- Closes a dry room under a robot's water tank and carries the mop's gearbox, pump and water outlets.
- Datum: robot's centre, y rearward, z from the floor.
- Tank underside at z = 19.6, 169 mm wide, from y = 108.5, where the dirt chamber's wall stands down to z = 12.6, to a rear radius of 167.3. A pocket in it for gearbox and pump, x = −42 to 23 and from y = 121 rearward, rises to z = 42 or higher. Foam 1.5 mm thick lies round the underside's edge. Screw holes at (±73, 136), (±50, 149) and (±52, 127); the last two also hold guides below.
- Gearbox: foot at z = 25, ears at (−10, 127.5) and (−10, 156.5). At (8, 142) a 12 mm bush reaches down to z = 21 and a 10 mm crank to z = 12.8.
- Pump: 34 × 10 × 10 mm.
- Water must leave evenly at six points, y = 117, x = ±14, ±42 and ±70, from a channel cover laid over them.
- A slide moves below, 2 mm either way along x, its top at z = 12.3. It spans x = ±62 from y = 120 to 134, with one arm forward to y = 100 (x = −8 to 8) and one back to y = 152 (x = −8 to 16).
- Splashes from below. Serviceable. 300,000 a year.

Water below and electrics above decide the shape. The tray is a shallow tub in moulded PC-ABS with a 2 mm floor, its underside at z = 12.6. Its rim ends at 18.6, so the foam is squeezed from 1.5 to 1.0 mm. The screw bosses reach the tank itself and fix that squeeze.

The crank needs a hole in the floor. A collar round it rises 10.4 mm to the gearbox, so splashes can't spread into the tub. Two more bosses hold the gearbox's ears.

Each water outlet is a 1 mm bore in a short nipple, and narrows to 0.5 mm over its last 1 mm. A bore 1 mm wide all the way through would be narrower than the channel over it, but not by enough to share the water evenly. The channel is about 3.1 × 2.3 mm inside and is fed near one end, at x = −62. At a trickle of 10 ml a minute its own resistance would give the nearest outlet nearly twice as much as the farthest. Some might not run at all: a 1 mm bore takes only about 6 Pa at this trickle, and a drop needs some 290 Pa to break out of a dry one.

Only the last 1 mm is 0.5 mm wide, since a core pin that thin over all 4.5 mm would soon break. The pump must run at 60 ml a minute, one second in six. A drop then needs some 580 Pa, and five running outlets hold about 900 Pa, enough to open the sixth. With all six running, each bore takes about 670 Pa and the channel about 40 Pa, so the outlets come within a tenth of each other. A trial must still show that the pump gives this flow and that all six run.

A raised strip round the bores is the weld joint for the channel cover. Two low ribs locate the pump.

Four screw heads are sunk into the underside, clear of the slide.

CAD program (build123d, mm):

```python
"""Drive tray. Carries gearbox, pump and manifold, and is screwed under the tank, so they can be reached."""

import math
from build123d import *

WALL = 2.0
DRAFT, TALL_DRAFT = 1.0, 0.6
PILOT, CLEAR, BOSS = 2.3, 3.2, 6.5  # for 2.9 mm thread-forming screws
HEAD_ROOM = 6.8
BODY_R = 168.0
SMALL_JOURNAL = 8.0
SMALL_EARS = [(18.0, 14.5), (18.0, -14.5)]
BIN_W = 170.0
BIN_Y = 62.0
BIN_Z = 12.6
BIN_TOP = 70.0
PARTITION = WALL
DIRT_END_Y = 106.5
TANK_Z = 19.6
TRAY_RIM_Z = 18.6
TRAY_SCREWS = [(s * x, y) for x, y in ((73, 136), (50, 149)) for s in (1, -1)]
MOP = (8.0, 142.0)
MOP_BOX_Z = 25.0
CRANK_D = 10.0
SLIDE_Y = 127.0
MOP_GUIDE_X = 52.0
PAD_PIN_X = 30.0
NOZZLES = [(28.0 * (k - 2.5), 117.0) for k in range(6)]
MANIFOLD_W = 6.4
MANIFOLD_WALL = 1.6
PUMP = (-23.0, 138.0)
PUMP_L = 34.0
PUMP_W = 10.0


def polar(r, angle, at=(0, 0)):
    return at[0] + r * math.cos(math.radians(angle)), at[1] + r * math.sin(math.radians(angle))


def slope(height, draft=DRAFT):
    return height * math.tan(math.radians(draft))


def facing_up(wire):
    face = Face(wire)
    return face if face.normal_at().Z > 0 else -face


def poly(points, r=0):
    face = facing_up(Wire.make_polygon([(*p, 0) for p in points]))
    return facing_up(face.fillet_2d(r, face.vertices()).outer_wire()) if r else face


def rect(x0, x1, y0, y1, r=0):
    (x0, x1), (y0, y1) = sorted((x0, x1)), sorted((y0, y1))
    return poly([(x0, y0), (x1, y0), (x1, y1), (x0, y1)], r)


def pad(at, length, width, r=0, angle=0):
    """A rectangle about a point."""
    return rect(-length / 2, length / 2, -width / 2, width / 2, r).moved(Location((*at, 0), angle))


def path(*points):
    """A closed outline. A point in a list lies on an arc between its neighbours."""
    spots, edges = [*points, points[0]], []
    for k, spot in enumerate(spots[1:], 1):
        if isinstance(spots[k - 1], list):
            edges.append(Edge.make_three_point_arc(spots[k - 2], tuple(spots[k - 1]), spot))
        elif not isinstance(spot, list):
            edges.append(Edge.make_line(spots[k - 1], spot))
    return facing_up(Wire(edges))


def hull(*circles, grow=0.0):
    """The band round circles (x, y, r), listed anticlockwise."""
    normals = []
    for (ax, ay, ar), (bx, by, br) in zip(circles, circles[1:] + circles[:1]):
        normals.append(math.degrees(math.atan2(by - ay, bx - ax) - math.acos((ar - br) / math.hypot(bx - ax, by - ay))))
    points = []
    for k, (x, y, r) in enumerate(circles):
        start, sweep = normals[k - 1], (normals[k] - normals[k - 1]) % 360
        points += [polar(r + grow, start, (x, y)), list(polar(r + grow, start + sweep / 2, (x, y))), polar(r + grow, start + sweep, (x, y))]
    return path(*points)


def slot(a, b, width):
    return hull((*a, width / 2), (*b, width / 2))


def segment(r, y, half=None):
    """The part of a circle about the origin that lies behind y, cut to a half width if one is given."""
    if half is None:
        x = math.sqrt(r * r - y * y)
        return path((-x, y), (x, y), [0, r])
    back = math.sqrt(r * r - half * half)
    return path((-half, y), (half, y), (half, back), [0, r], (-half, back))


def prism(outline, z0, z1, draft=DRAFT):
    """The outline at z0, narrowing toward z1; a negative draft widens it."""
    start = Plane((0, 0, z0), (1, 0, 0), (0, 0, 1 if z1 > z0 else -1))
    solid = Solid.extrude(outline.moved(Location((0, 0, z0))), (0, 0, z1 - z0))
    return solid.draft([f for f in solid.faces() if abs(f.normal_at().Z) < 0.5], start, draft) if draft else solid


def post(at, d, z0, z1, draft=DRAFT):
    """A round of diameter d at z0, narrowing toward z1; a negative draft widens it."""
    start, high = Plane((*at, z0), (1, 0, 0), (0, 0, 1 if z1 > z0 else -1)), abs(z1 - z0)
    return Solid.make_cone(d / 2, d / 2 - slope(high, draft), high, start) if draft else Solid.make_cylinder(d / 2, high, start)


def pin(at, d, z0, z1):
    return post(at, d, z0, z1, 0)


def flat(shapes):
    return [s for item in shapes for s in (item if isinstance(item, list) else [item])]


def join(*shapes):
    add(flat(shapes))


def cut(*shapes):
    add(flat(shapes), mode=Mode.SUBTRACT)


def lead_in(at, d, z, way, size=0.4):
    """The chamfer at the mouth of a bore that runs from z upward (way 1) or downward (-1)."""
    return post(at, d + 2 * size + 0.2, z - 0.1 * way, z + (size + 0.05) * way, 45)


def pilots(points, z, depth, d=PILOT):
    """Cored pilot holes with a lead-in; a negative depth runs down from z."""
    return [post(p, d, z, z + depth, TALL_DRAFT) + lead_in(p, d, z, math.copysign(1, depth), 0.3) for p in points]


def shifted(points, by):
    return [(x + by[0], y + by[1]) for x, y in points]


TANK_Y = DIRT_END_Y + PARTITION
TRAY_FLOOR = BIN_Z + WALL
MOP_EARS = shifted([(-x, y) for x, y in SMALL_EARS], MOP)
MOP_GUIDES, PAD_PINS = [[(s * x, SLIDE_Y) for s in (1, -1)] for x in (MOP_GUIDE_X, PAD_PIN_X)]
TRAY_HEAD_Z = TANK_Z - 2.2


def bin_outline(inset=0.0, front=BIN_Y):
    return segment(BODY_R - 0.2 - inset, front + inset, BIN_W / 2 - inset)


def tray_outline(inset=0.0):
    edge = slope(BIN_TOP - TANK_Z, TALL_DRAFT)
    return bin_outline(edge + inset, TANK_Y + 0.3 - edge)


def manifold_outline(inset=0.0):
    (x0, y), (x1, _) = NOZZLES[0], NOZZLES[-1]
    return slot((x0 - 1, y), (x1 + 1, y), MANIFOLD_W - 2 * inset)


with BuildPart() as tray:
    join(prism(tray_outline(), TRAY_RIM_Z, BIN_Z, TALL_DRAFT))
    cut(prism(tray_outline(WALL - 0.2), TRAY_RIM_Z, TRAY_FLOOR))
    join([post(p, HEAD_ROOM + 2.6, TRAY_FLOOR, TANK_Z) for p in TRAY_SCREWS], [post(p, BOSS + 0.5, TRAY_FLOOR, TANK_Z) for p in MOP_GUIDES])
    join([post(p, BOSS, MOP_BOX_Z, TRAY_FLOOR, -TALL_DRAFT) for p in MOP_EARS], post(MOP, SMALL_JOURNAL + 8, TRAY_FLOOR, MOP_BOX_Z, TALL_DRAFT))
    join([prism(pad((PUMP[0] - 4, PUMP[1] + s * (PUMP_W / 2 + 0.8)), PUMP_L / 2, 1.4), TRAY_FLOOR, TRAY_FLOOR + 3) for s in (1, -1)])  # the pump's seat
    join([post(p, 3.2, BIN_Z, BIN_Z - 1.5, 10) for p in NOZZLES])
    join(prism(manifold_outline(MANIFOLD_WALL - 0.02), TRAY_FLOOR, TRAY_FLOOR + 1))  # the manifold's shear joint, drawn as welded
    cut([post(p, HEAD_ROOM - 0.6, BIN_Z, TRAY_HEAD_Z) for p in TRAY_SCREWS], [pin(p, CLEAR, BIN_Z, TANK_Z) for p in TRAY_SCREWS + MOP_GUIDES])
    cut(post(MOP, SMALL_JOURNAL + 4.3, MOP_BOX_Z, TRAY_FLOOR, TALL_DRAFT), pin(MOP, CRANK_D + 0.6, BIN_Z, TRAY_FLOOR), pilots(MOP_EARS, MOP_BOX_Z, -10.4))
    cut([pin(p, 0.5, BIN_Z - 1.5, BIN_Z) for p in NOZZLES], [pin(p, 1, BIN_Z - 0.5, TRAY_FLOOR + 1) for p in NOZZLES])  # bores of the water outlets; their narrow ends share the water evenly

result = tray.part
```
